- The toothed ring of a worm wheel; it takes the drive from a hardened steel worm.
- Datum: the ring's middle plane on the wheel axis.
- Worm at 150 mm centres: one right-hand start, lead 16.83, pitch diameter 53.57, tip 64.29, pressure angle 20°. The wheel has 46 teeth; backlash 0.13 to 0.18 mm.
- Iron hub: seat 132.1 mm; flange face at z = -7, 192 mm across; twelve M10 threads on a 168 mm circle; two fixed 10 mm dowels midway between threads. Screw heads sit on 20 mm washers.
- The wheel passes through a 262 mm opening when fitted.
- Tooth force 7.3 kN running, 16.2 kN at peak, both ways; sliding speed 3.9 m/s.
- Oil bath, up to 115 °C.
- The ring's material is a large share of the product's cost.
- 2,000 a year.

Sliding at 3.9 m/s on hard steel calls for tin bronze. CuSn12 is chill cast as a ring, which gives a dense, fine grain, then turned on both sides.

Each gap is throated to wrap the worm and touch it along a line; a straight gap would touch in a point. The gaps and holes are milled in one clamping on the bore, so the teeth run true to the hub, and the flanks are polished. Milling is slow for 2,000 a year, so hobbing by radial feed should replace it.

The toothed face is 42 mm wide, but the web inside 202 mm is only 14 mm thick, to save bronze. The outside is 259 mm, 1.5 mm clear of the opening all round.

The 132 mm bore grips the hub by 0.1 mm. Bronze grows more than iron: warming by 95 K, from 20 to 115 °C, takes away 132 x 7e-6 x 95 = 0.088 mm. That leaves 0.012 mm, which ordinary tolerances on bore and seat could use up. So 0.1 mm must be the least grip, with both tolerances adding to it: bore 131.96 to 132.00 mm, seat 132.100 to 132.125 mm. Then the rim stays centred. The dowel holes are a slip fit.

The model, in FreeCAD:

```python
"""Wheel rim."""

import FreeCAD as App
import Part
from FreeCAD import Vector
from math import atan2, cos, degrees, hypot, pi, radians, sin, sqrt, tan

CENTRES, TEETH, DIAMETER_FACTOR, PRESSURE_ANGLE, BACKLASH = 150, 46, 10, 20, 0.18
MODULE = 2 * CENTRES / (TEETH + DIAMETER_FACTOR)
LEAD, WHEEL_D, WORM_D = pi * MODULE, TEETH * MODULE, DIAMETER_FACTOR * MODULE
WORM_TIP_D = WORM_D + 2 * MODULE
RIM_M = 10
CLEAR = {10: 11, 12: 13.5}
DOWEL_SLIP = 10.03
RIM_SEAT_D = 132
FACE_W = 42
RING_BORE = 202
RIM_WEB_T = 14
RIM_CIRCLE = 168
RIM_SCREWS = 12
WHEEL_OUTSIDE_D, WHEEL_THROAT_R = 259, WORM_D / 2 - MODULE
Z_AXIS = Vector(0, 0, 1)


def polar(radius, count, start=0):
    """Points evenly spaced on a circle about Z, the first at the start angle."""
    angles = [radians(start + i * 360 / count) for i in range(count)]
    return [Vector(radius * cos(a), radius * sin(a), 0) for a in angles]


RIM_BOLTS = polar(RIM_CIRCLE / 2, RIM_SCREWS)
RIM_DOWELS = polar(RIM_CIRCLE / 2, 2, 180 / RIM_SCREWS)


def turned(*corners):
    """A solid about Z through corners (diameter, z)."""
    points = [Vector(d / 2, 0, z) for d, z in corners]
    section = Part.Face(Part.makePolygon(points + points[:1]))
    return section.revolve(Vector(0, 0, 0), Z_AXIS, 360)


def both_ends(*corners):
    """The corners, followed by their mirror image in z = 0."""
    return [*corners, *[(d, -z) for d, z in reversed(corners)]]


def flank(z, side):
    """Points, from tip to root, of the flank that the worm rolls out in the wheel at z from its middle plane."""
    rise, lean = LEAD / (2 * pi), tan(radians(PRESSURE_ANGLE))
    first, last = CENTRES - WHEEL_OUTSIDE_D / 2, sqrt((WORM_TIP_D / 2 + BACKLASH) ** 2 - z ** 2)
    points = []
    for share in (0, 0.25, 0.5, 0.75, 1):
        height = first + (last - first) * share  # from the worm's axis
        radius = hypot(height, z)
        thread = side * (LEAD / 4 + BACKLASH / 2 + (WORM_D / 2 - radius) * lean) + rise * atan2(z, height)
        contact = (height - WORM_D / 2) / (side * lean * height / radius + rise * z / radius ** 2)
        turn = App.Rotation(Z_AXIS, 180 / TEETH + degrees(2 * (thread - contact) / WHEEL_D))
        points.append(turn.multVec(Vector(CENTRES - height, contact, z)))
    return points


def spline(points):
    """An edge interpolated through the points."""
    curve = Part.BSplineCurve()
    curve.interpolate(points)
    return curve.toShape()


def tangent_arc(start, end, tangent):
    """An arc from start to end that leaves start along the unit vector tangent."""
    chord = end - start
    along = chord / chord.Length
    halfway = tangent + along  # direction from start to the middle of the arc
    middle = start + halfway * (chord.Length / 2 / halfway.dot(along))
    return Part.Arc(start, middle, end).toShape()


RIM_OUTLINE = [(RIM_SEAT_D, RIM_WEB_T / 2 - 1), (RIM_SEAT_D + 2, RIM_WEB_T / 2), (RING_BORE, RIM_WEB_T / 2), (RING_BORE, FACE_W / 2),
               (WHEEL_OUTSIDE_D - MODULE, FACE_W / 2), (WHEEL_OUTSIDE_D, (FACE_W - MODULE) / 2)]


def tooth_gap():
    """The throated gap next to +X; it meets the worm along a line."""
    sections = []  # five-axis milled and polished, with a round root, instead of hobbed by radial feed
    for k in range(-3, 4):
        z = k * (FACE_W + 2) / 6
        left_points, right_points = flank(z, -1), flank(z, 1)
        left, right = spline(left_points), spline(right_points)
        root = tangent_arc(left_points[-1], right_points[-1], left.tangentAt(left.LastParameter))
        tip = Part.makeLine(right_points[0], left_points[0])
        sections.append(Part.Wire([left, root, right, tip]))
    return Part.makeLoft(sections, True, False, False, 8)


def hole(centre, diameter):
    """A cylinder right through the rim."""
    return Part.makeCylinder(diameter / 2, FACE_W, centre - Vector(0, 0, FACE_W / 2))


rim = turned(*both_ends(*RIM_OUTLINE))
rim = rim.cut(Part.makeTorus(CENTRES, WHEEL_THROAT_R))
rim = rim.rotated(Vector(0, 0, 0), Z_AXIS, 180 / TEETH)  # puts the seam in a tooth gap

gap = tooth_gap()
rim = rim.cut([gap.rotated(Vector(0, 0, 0), Z_AXIS, i * 360 / TEETH) for i in range(TEETH)])

holes = [hole(p, CLEAR[RIM_M]) for p in RIM_BOLTS]
holes += [hole(p, DOWEL_SLIP) for p in RIM_DOWELS]
rim = rim.cut(holes)

result = rim
Part.show(result)
```
